Five keys in a car's roof panel need a return force and an electrical contact each, from one piece on the circuit board.

Datum: middle key's axis on the board's face; x to the car's right, y forward, heights toward the keys.

- Keys at x 0, ±27 and ±54, y 0. Each ends in a tube of 11 x 6.6 mm with 1.1 mm walls, at height 5.4 when released. It moves 1.5 mm.
- The key must be held out without rattle. Contact closes after 0.3 to 0.8 mm, on two pads at the key's axis.
- An LED on the board, 3.4 mm from each axis, must light the key through this piece.
- A tell-tale LED at x −27, y 7.4 needs a free passage.
- Carrier walls press toward the board and end at height 1.0. Two pegs, 2 mm wide, stand at x ±40.5, y 4.
- Room: x ±66, y −10 to 13.
- Dust must stay off the pads; roof heat reaches 85 °C.
- 150,000 a year.

Silicone stays springy in the heat, lets light through and seals the board, so one pressed sheet does the work of five springs, contacts and seals.

The sheet is 130 x 18.5 mm and 1.2 mm thick. The carrier leaves 1.0 mm, so it is squeezed 0.2 mm and keeps dust out. Two 2.1 mm holes locate it on the pegs, and a 3 mm hole passes the tell-tale's light.

Each dome has a thin conical web, about 0.65 mm thick, and a 7 mm flat top. Free, the top stands at 5.8 mm; the key holds it at 5.4 mm, and that 0.4 mm of preload stops rattle. A carbon pill of 3.5 mm hangs 0.9 mm above the pads in the free dome, so contact comes after 0.5 mm. The hollow round the pill is 9.4 mm wide at the board and leaves room for the LED.

A channel 1.2 mm wide and 0.4 mm deep joins the domes. Air from a pressed dome escapes to the others, not past the seal.

CAD program (CadQuery, mm):

```python
"""Key mat. The middle key's axis is at x = 0, y = -52. The board's face is at z = 33, and z runs away from the keys."""

import cadquery as cq

PEG = 2
DOME_Z = 27.6
CLAMP_Z = 32
BOARD_Z = 33


def paired(*spots):
    return [(side * x, y) for x, y in spots for side in (-1, 1)]


KEY_PITCH = 27
LIGHT_Y = -44.6
KEY_DOMES = [(k * KEY_PITCH, -52) for k in range(-2, 3)]
KEY_MAT = (-65, 65, -59.5, -41)
KEY_MAT_PEGS = paired((1.5 * KEY_PITCH, -48))
MAT_T, DOME_D, DOME_TOP, DOME_WEB, PILL_D, PILL_T = 1.2, 10, 7, 0.6, 3.5, 0.5
DOME_PRELOAD, PILL_GAP, VENT_W, VENT_DEPTH = 0.4, 0.9, 1.2, 0.4  # the pill lands well before the key's stop
PILL_Z = BOARD_Z - PILL_GAP - PILL_T
INDICATOR = (-KEY_PITCH, LIGHT_Y)


def turned(points):
    """The profile (radius, z), revolved about the Z axis."""
    return cq.Workplane("XZ").polyline(points).close().revolve(360, (0, 0), (0, 1))


def dome_room():
    """The hollow under a dome's web."""
    return turned([
        (0, BOARD_Z),
        (DOME_D / 2 - 0.3, BOARD_Z),
        (DOME_D / 2 - 0.3, BOARD_Z - MAT_T),
        (DOME_TOP / 2 - 0.3, DOME_Z + 2.4),
        (PILL_D / 2 + 0.5, DOME_Z + 2.4),
        (PILL_D / 2 + 0.4, PILL_Z),
        (0, PILL_Z),
    ])


domes = KEY_DOMES
holes = [*((spot, PEG + 0.1) for spot in KEY_MAT_PEGS), (INDICATOR, 3)]

web = DOME_WEB * 2 ** 0.5 - 0.3
dome = turned([
    (0, CLAMP_Z),
    (DOME_D / 2 + web, CLAMP_Z),
    (DOME_D / 2 + web, BOARD_Z - MAT_T),
    (DOME_TOP / 2, DOME_Z + 1.7),
    (DOME_TOP / 2, DOME_Z - DOME_PRELOAD),
    (0, DOME_Z - DOME_PRELOAD),
])
room = dome_room()

x0, x1, y0, y1 = KEY_MAT
sheet = (
    cq.Workplane("XY", origin=((x0 + x1) / 2, (y0 + y1) / 2, BOARD_Z - MAT_T))
    .rect(x1 - x0, y1 - y0)
    .extrude(MAT_T)
    .edges("|Z")
    .fillet(1)
)
for x, y in domes:
    sheet = sheet.union(dome.translate((x, y, 0))).cut(room.translate((x, y, 0)))
for (x, y), d in holes:
    sheet = sheet.cut(cq.Workplane("XY", origin=(x, y, DOME_Z)).circle(d / 2).extrude(BOARD_Z - DOME_Z))

(x0, y0), (x1, y1) = domes[0], domes[-1]
vent = (
    cq.Workplane("XY", origin=((x0 + x1) / 2, (y0 + y1) / 2, BOARD_Z - VENT_DEPTH))
    .rect(x1 - x0 + VENT_W, y1 - y0 + VENT_W)
    .extrude(VENT_DEPTH)
)
sheet = sheet.cut(vent)  # a pressed dome's air goes to the others

result = sheet
```
